A racing quadcopter needs a roof over its boards that also braces four posts and carries the antenna socket. Datum: centre of the boards, y to the tail, z from the roof's underside.

- Post tops with M3 threads: (±15.25, −35) and (±12.25, 27). Nothing may stand above the roof there.
- Front propellers: 127 mm across, centred at (±69.3, −79.5). Blade tips reach up to z = −2.5 and need 3 mm of air.
- Camera: pivots at y = −25.8, z = −12.5 and tilts to 50° up. Its lens is 12 mm across, with a 0.7 mm chamfer in front, and ends 13 mm in front of the pivot.
- Antenna socket: a plate 14 mm wide, held under the tail by two 2.5 mm cable ties at x = ±4.65.
- The roof should be light and survive landing upside down.

The yearly need is 1,000.

At 50° the lens edge reaches 13 × sin 50° + 5.3 × cos 50° = 13.4 mm above the pivot, which is 0.9 mm above the roof's underside. A straight front edge would be hit, so the nose is notched back to y = −25, with an ear on each side to reach the front posts.

The ears end in 4.7 mm corners, 1.7 mm outside the propeller circles in plan and 2.5 mm above the highest tips. That leaves √(1.7² + 2.5²) = 3.0 mm, with nothing in hand.

I rout it from 2 mm phenolic laminate. Countersinks of 6 mm take flat-headed M3 screws flush, so no head catches when the craft lands upside down. Between the ears and the tail the plate narrows to a 22 mm waist, which saves weight. Two slots, 3.1 mm wide, let the ties pass round the 2.8 mm of sheet left at the tail edge. Four chevron slots, 2 mm wide, run down the middle.

The model, in FreeCAD:

```python
"""Top plate."""

import math

import FreeCAD as App
import Part
from FreeCAD import Vector

M3_HOLE = 3.2
SINK_D = 6  # DIN 7991 M3 head
TOP_T = 2
FRONT_POST, REAR_POST = (15.25, -35), (12.25, 27)
TOP_OUTLINE = [
    (0, -25, 0), (6, -25, 9.5), (10.5, -32, 4), (10.5, -39.75, 4.7), (20, -39.75, 4.7), (20, -28.3, 3.5), (11, -19.5, 3),
    (11, 13, 20), (16.75, 21, 3), (16.75, 31.5, 4.4), (9.2, 31.5, 4.2), (7, 26.3, 1.2), (0, 26.3, 0),
]
CHEVRONS, CHEVRON_PITCH, CHEVRON_Y = 4, 5.5, -0.6
CHEVRON_SPAN, CHEVRON_RISE, CHEVRON_W = 5.7, 5.2, 2
TIE_X, TIE_SLOT_W, TIE_SLOT_Y = 4.65, 3.1, (11.5, 23.5)


def both_sides(*points):
    return [(side * x, y) for x, y in points for side in (-1, 1)]


def mirrored_x(half):
    """Completes an outline that starts and ends on x = 0."""
    return [c for c in half if c[0] or c[2]] + [(-x, y, r) for x, y, r in reversed(half) if x]


def outline(corners):
    """A face from corners (x, y, radius)."""
    points = [Vector(x, y, 0) for x, y, r in corners]
    arcs = []
    for i, (x, y, radius) in enumerate(corners):
        p = points[i]
        to_previous = (points[i - 1] - p).normalize()
        to_next = (points[(i + 1) % len(points)] - p).normalize()
        half_angle = to_previous.getAngle(to_next) / 2
        reach = radius / math.tan(half_angle)
        middle = (to_previous + to_next).normalize() * (radius / math.sin(half_angle) - radius)
        arcs.append((p + to_previous * reach, p + middle, p + to_next * reach))
    edges = []
    for i, arc in enumerate(arcs):
        edges.append(Part.LineSegment(arcs[i - 1][2], arc[0]).toShape())
        edges.append(Part.Arc(*arc).toShape())
    return Part.Face(Part.Wire(edges))


def chevron():
    """A V of two round-ended slots that meet at the origin."""
    r = CHEVRON_W / 2
    length = math.hypot(CHEVRON_SPAN, CHEVRON_RISE)
    ux, uy = r * CHEVRON_SPAN / length, r * CHEVRON_RISE / length

    # right arm, from its lower side round the tip to its upper side
    arm = [
        Vector(uy, -ux, 0),
        Vector(CHEVRON_SPAN + uy, CHEVRON_RISE - ux, 0),
        Vector(CHEVRON_SPAN + ux, CHEVRON_RISE + uy, 0),
        Vector(CHEVRON_SPAN - uy, CHEVRON_RISE + ux, 0),
    ]
    left = [Vector(-p.x, p.y, 0) for p in arm]
    notch = Vector(0, r * length / CHEVRON_SPAN, 0)
    return Part.Face(Part.Wire([
        Part.LineSegment(arm[0], arm[1]).toShape(),
        Part.Arc(arm[1], arm[2], arm[3]).toShape(),
        Part.LineSegment(arm[3], notch).toShape(),
        Part.LineSegment(notch, left[3]).toShape(),
        Part.Arc(left[3], left[2], left[1]).toShape(),
        Part.LineSegment(left[1], left[0]).toShape(),
        Part.Arc(left[0], Vector(0, -r, 0), arm[0]).toShape(),
    ]))


POSTS = both_sides(FRONT_POST, REAR_POST)

plate = outline(mirrored_x(TOP_OUTLINE)).extrude(Vector(0, 0, TOP_T))

cuts = []
for k in range(CHEVRONS):
    y = CHEVRON_Y - k * CHEVRON_PITCH
    cuts.append(chevron().extrude(Vector(0, 0, TOP_T)).translated(Vector(0, y, 0)))
for side in (-1, 1):
    x0, x1 = side * TIE_X - TIE_SLOT_W / 2, side * TIE_X + TIE_SLOT_W / 2
    y0, y1 = TIE_SLOT_Y
    slot = outline([(x0, y0, 1.2), (x1, y0, 1.2), (x1, y1, 1.2), (x0, y1, 1.2)])
    cuts.append(slot.extrude(Vector(0, 0, TOP_T)))

sink_depth = (SINK_D - M3_HOLE) / 2  # 90 degree countersink
for x, y in POSTS:
    cuts.append(Part.makeCylinder(M3_HOLE / 2, TOP_T, Vector(x, y, 0)))
    cuts.append(Part.makeCone(M3_HOLE / 2, SINK_D / 2, sink_depth, Vector(x, y, TOP_T - sink_depth)))

result = plate.cut(cuts)
Part.show(result)
```
